Fourteen of these, side by side on a 228 mm pitch, make the suction bed of a cutting table. Each lies across four 20 mm wide bearers at ±240 and ±700 mm from its middle. Bars close its ends at ±825 mm, and a felt mat lies on top, 40 mm above the bearers. A duct glued under its middle draws air through five 25 mm ports, 45 mm apart across the plank.

Air must be drawn evenly through the whole upper face at 0.3 bar below atmosphere. A person may put 1,500 N on one spot. The knife has only 0.8 mm of depth to spare, so the top must be flat. That comes to 2,800 pieces a year.

The plank has to be beam, air duct and flat table at once. At 2,800 a year an extrusion die pays, and a hollow 6063 profile gives all three without joints. Five chambers, 42 x 33 mm, match the duct's ports. The top is 4 mm thick, and the bottom and walls are 3 mm.

The profile is extruded with 0.5 mm extra on top, which is skimmed off for flatness. Then 41 rows of five 2 mm holes are drilled on a 40 mm pitch; small holes limit the air lost where no sheet lies.

With 1,500 N midway between bearers 480 mm apart, the moment is 180,000 N mm. The weakest section is there too, at the 25 mm ports, and sees about 12 MPa. The full section would sag less than 0.1 mm.

The part in FreeCAD (millimetres):

```python
"""Deck plank."""

import FreeCAD as App
import Part
from FreeCAD import Vector

DECK_X = 825
PLANK_W = 228
PLANK_H = 40
PLANK_TOP = 4
PLANK_WEB = 3
CHAMBERS = 5
CHAMBER_PITCH = (PLANK_W - PLANK_WEB) / CHAMBERS
SUCTION_D, SUCTION_PITCH, SUCTION_ROWS, PORT_D = 2, 40, 41, 25
OVERCUT = 1  # how far a cutting tool runs past the faces it opens


def row(count, pitch):
    return [(k - (count - 1) / 2) * pitch for k in range(count)]


def holes(diameter, span, centres):
    """The cutting tools of vertical holes through the wall between two heights."""
    height = span[1] - span[0] + 2 * OVERCUT
    return [Part.makeCylinder(diameter / 2, height, Vector(x, y, span[0] - OVERCUT)) for x, y in centres]


def make_plank_profile(stock=0):
    """The plank as extruded, with so much stock on its top."""
    clear = PLANK_H - PLANK_TOP - PLANK_WEB
    width = CHAMBER_PITCH - PLANK_WEB
    plank = Part.makeBox(2 * DECK_X, PLANK_W, PLANK_H + stock, Vector(-DECK_X, -PLANK_W / 2, 0))
    chamber = Part.makeBox(2 * (DECK_X + OVERCUT), width, clear, Vector(-DECK_X - OVERCUT, -width / 2, PLANK_WEB))
    chamber = chamber.makeFillet(1, [e for e in chamber.Edges if e.BoundBox.XLength > DECK_X])
    return plank.cut([chamber.translated(Vector(0, y, 0)) for y in row(CHAMBERS, CHAMBER_PITCH)])


chambers = row(CHAMBERS, CHAMBER_PITCH)
plank = make_plank_profile()
plank = plank.cut(holes(PORT_D, (0, PLANK_WEB), [(0, y) for y in chambers]))
plank = plank.cut(holes(SUCTION_D, (PLANK_H - PLANK_TOP, PLANK_H), [(x, y) for x in row(SUCTION_ROWS, SUCTION_PITCH) for y in chambers]))

result = plank
Part.show(result)
```
